Each finger of a small gripper hangs on a driven crank and an idle link, which together keep it parallel. This is the idle link. Six a year.

- Two pivots 30 mm apart. Each is a brass sleeve, 4.75 mm outside and 2.4 mm long, under a 7 mm flange.
- The opposite finger's link turns in the same plane, with its pivot 9.2 mm from this one's. Both swing outward from there.
- The crank also lies in this plane, parallel to the link. With the gripper shut their centrelines are 8.1 mm apart. The crank is 6 mm wide, with an eye 8.4 mm across that then stands beside the link's middle part.
- Load: with one finger jammed at its tip, the stalled servo puts 140 N along the link, either way.
- Play at the pivots shows up at the fingertips. Dust gets in.

The space beside the link decides its outline. Eyes 8.4 mm across leave 0.8 mm to the opposite link's eye. A straight bar of that width would strike the crank's eye, because 4.2 + 4.2 is more than the 8.1 mm between the centrelines. So the shank narrows to 6 mm, and 0.9 mm remains.

The link is laser cut from 2 mm 5052 sheet, which leaves it 0.4 mm of end play on the sleeves. The two holes are reamed to 4.8 mm, since a bare laser edge would be too rough to turn on. That keeps the running play at 0.05 mm.

Each eye has 1.8 mm of metal on either side of its hole. The jammed finger's 140 N on 2 x 1.8 x 2 = 7.2 mm² makes 19 MPa, about a tenth of yield, so nothing thicker is needed.

The part in CadQuery (millimetres):

```python
"""Gripper link."""

import cadquery as cq

SHEET = 2
GRIP_CRANK = 30
LINK_W = 6
EYE_R = 4.2
LINK_SLEEVE = (4.8, 7, 2.4)     # hole, flange, length

eyes = [(0, 0), (GRIP_CRANK, 0)]

link = (
    cq.Workplane("XY")
    .center(GRIP_CRANK / 2, 0)
    .rect(GRIP_CRANK, LINK_W)
    .extrude(SHEET)
    .union(cq.Workplane("XY").pushPoints(eyes).circle(EYE_R).extrude(SHEET))
    .cut(cq.Workplane("XY").pushPoints(eyes).circle(LINK_SLEEVE[0] / 2).extrude(SHEET))
)

result = link
```
